This is a level member of a bird cage's domed roof, running from the front gable to the back one. The same part is used at the eaves and higher up, where a roof flap hinges on it. Each gable is a 3 mm wire arch, centred 229.5 mm either side of the middle; at the eaves its wire is still cranked inward, to 227.4 mm. The part rests on both, and it must also keep them from leaning outward. The roof's curved bars fix to its underside at 17 mm pitch. The flap hangs on it by two wire eyes with 4 mm holes, 147.8 mm either side of the middle. With the flap open and a perch loaded, each eye pulls outward with 7 N. The customer fits the roof by hand from above. It is painted, and 80,000 are needed a year.

I treat the part as a beam between the arches and ignore any help from the curved bars. Each eye's 7 N acts 81.7 mm from its arch, a moment of 572 N·mm. In 3 mm wire that is 216 MPa, and S235 yields at 235. Wire of 2.5 mm would reach over 370 MPa. A 3 mm wire also runs in the 4 mm eyes with 0.5 mm all round, which leaves room for powder.

To hold the arches in, both ends are bent down outside them, at ±233 mm. That leaves 0.5 mm between hook and arch at the upper rail, which holds the arches closely, and about 2.4 mm at the eaves, so the roof still drops on by hand. The hooks reach 12 mm below the rail's centre, 7.5 mm past the arch's underside, so a small lift does not free them. It is one CNC-bent piece of mild steel wire, resistance welded to the roof bars and coated with them.

CAD program (FreeCAD, mm):

```python
"""Roof rail."""

import math

import FreeCAD as App
import Part
from FreeCAD import Vector

RAIL = 3
PITCH = 17
PLAY = 0.5                              # in eyes, with room for the powder coat
RAIL_EYE = RAIL + PLAY
CORNER = 13.5 * PITCH                   # the arches from the middle
ROOF_HALF, ROOF_HOOK = CORNER + RAIL_EYE, 12            # the rails hook down over the arches and keep them from leaning out

end = ROOF_HALF
drop = ROOF_HOOK
radius = RAIL_EYE

bend = radius * (1 - math.sqrt(0.5))    # the middle of each bend, in from the corner

p1 = Vector(-end, 0, -drop)
p2 = Vector(-end, 0, -radius)
p3 = Vector(-end + radius, 0, 0)
p4 = Vector(end - radius, 0, 0)
p5 = Vector(end, 0, -radius)
p6 = Vector(end, 0, -drop)

path = Part.Wire([
    Part.LineSegment(p1, p2).toShape(),
    Part.Arc(p2, Vector(-end + bend, 0, -bend), p3).toShape(),
    Part.LineSegment(p3, p4).toShape(),
    Part.Arc(p4, Vector(end - bend, 0, -bend), p5).toShape(),
    Part.LineSegment(p5, p6).toShape(),
])

profile = Part.Wire([Part.Circle(p1, Vector(0, 0, 1), RAIL / 2).toShape()])

result = path.makePipeShell([profile], True, False)
Part.show(result)
```
